The moving end of a drag chain has to be carried behind a travelling head, past the head's cover.

Datum: midway between two M4 threads, 20 mm apart in x, in the top edge of a 14 mm thick plate on the head. x is the direction of travel, y points back, z up.
- The plate's edge spans y = -7 to 7. Another plate rises in front of it at y = -7.
- The chain's end lies on a level face at z = 68, with screws M4 at x = -12 and 0, both at y = 115. The chain is 34 mm wide.
- The cover's back is at y = 92, from z = 22 upward.
- The chain's lower run passes at y = 98 and beyond, up to z = -3.
- Keep within x = ±22.

Allow 10 N of weight and 30 N of pull along x at the chain's end, reversing with every stroke. We make 300 a year.

The chain's seat is 115 mm behind the threads and 68 mm above them, with the cover in between. The path is therefore back under the cover, up behind it, and back again: a Z that one strip gives with two bends. At 300 a year a laser-cut blank needs no tool.

I take S235, 4 mm thick and 40 mm wide, zinc plated. The 10 N weight acts 108 mm beyond the plate's edge: 1,080 N mm over 107 mm³ is 10 MPa. The 30 N pull twists the foot with about 2,000 N mm, or 10 MPa. Thinner sheet would also hold, but 4 mm lets the chain's M4 screws go straight into tapped holes, without nuts.

The upright stands at y = 94, 2 mm clear of the cover. The foot's underside is at z = 0, 3 mm above the chain's lower run. Bends have a 4 mm inner radius.

CAD program (FreeCAD, mm):

```python
"""Chain bracket. The brief's datum is at (24, 17, 210) here; the axes run the same way."""

import math

import FreeCAD as App
import Part
from FreeCAD import Vector

CLEAR = {3: 3.4, 4: 4.5, 5: 5.5, 6: 6.6}
BEAM_Z = 582
BEAM_H = 100
X_POSE = 4
CHAIN_Y = 498
CHAIN_W = 34
CHAIN_H = 25
CHAIN_R = 48
CHAIN_END = 9
CHAIN_Z = BEAM_Z + BEAM_H / 2 + CHAIN_H / 2
CHAIN_SCREWS = (7, 19)
HEAD_Y = 366
HEAD_Z = 450
HEAD_REAR = 109
Z_PLATE_T = 10
CROSS_PLATE_T, CROSS_PLATE_Z = 14, (23, 210)
CHAIN_BRACKET_X, CHAIN_BRACKET_W, CHAIN_BRACKET_T, CHAIN_BRACKET_SCREWS, CHAIN_RISER = 24, 40, 4, 20, HEAD_REAR + 2


def pair(span):
    return (-span / 2, span / 2)


def level(points, z):
    return [Vector(x, y, z) for x, y in points]


def drilled(shape, points, d, depth):
    return shape.cut([Part.makeCylinder(d / 2, depth, p - Vector(0, 0, depth)) for p in points])


def tapped(shape, points, m, depth):
    """A thread at its major diameter."""
    return drilled(shape, points, m, depth)


def bend(centre, r, start, end):
    """An arc in the YZ plane, with its angles in degrees from +y."""
    angles = [math.radians(a) for a in (start, (start + end) / 2, end)]
    return Part.Arc(*[centre + Vector(0, r * math.cos(a), r * math.sin(a)) for a in angles]).toShape()


CHAIN_BRACKET_HOLES = [(CHAIN_BRACKET_X + x, Z_PLATE_T + CROSS_PLATE_T / 2) for x in pair(CHAIN_BRACKET_SCREWS)]
CHAIN_SHELF_Z = CHAIN_Z + 2 * CHAIN_R - CHAIN_H / 2 - HEAD_Z
CHAIN_END_HOLES = [(CHAIN_END - X_POSE + x, CHAIN_Y - HEAD_Y) for x in CHAIN_SCREWS]

low, riser, t = CROSS_PLATE_Z[1], CHAIN_RISER, CHAIN_BRACKET_T
x0 = CHAIN_BRACKET_X - CHAIN_BRACKET_W / 2
front = Z_PLATE_T + 0.5
back = CHAIN_Y - HEAD_Y + CHAIN_W / 2

# Each bend has one centre for its inner and outer radius
lower = Vector(x0, riser - t, low + 2 * t)
upper = Vector(x0, riser + 2 * t, CHAIN_SHELF_Z - 2 * t)

side = Part.Wire([
    Part.makeLine(Vector(x0, front, low), Vector(x0, lower.y, low)),
    bend(lower, 2 * t, -90, 0),
    Part.makeLine(Vector(x0, riser + t, lower.z), Vector(x0, riser + t, upper.z)),
    bend(upper, t, 180, 90),
    Part.makeLine(Vector(x0, upper.y, CHAIN_SHELF_Z - t), Vector(x0, back, CHAIN_SHELF_Z - t)),
    Part.makeLine(Vector(x0, back, CHAIN_SHELF_Z - t), Vector(x0, back, CHAIN_SHELF_Z)),
    Part.makeLine(Vector(x0, back, CHAIN_SHELF_Z), Vector(x0, upper.y, CHAIN_SHELF_Z)),
    bend(upper, 2 * t, 90, 180),
    Part.makeLine(Vector(x0, riser, upper.z), Vector(x0, riser, lower.z)),
    bend(lower, t, 0, -90),
    Part.makeLine(Vector(x0, lower.y, low + t), Vector(x0, front, low + t)),
    Part.makeLine(Vector(x0, front, low + t), Vector(x0, front, low)),
])
bracket = Part.Face(side).extrude(Vector(CHAIN_BRACKET_W, 0, 0))
bracket = drilled(bracket, level(CHAIN_BRACKET_HOLES, low + t), CLEAR[4], t)
bracket = tapped(bracket, level(CHAIN_END_HOLES, CHAIN_SHELF_Z), 4, t)

result = bracket
Part.show(result)
```
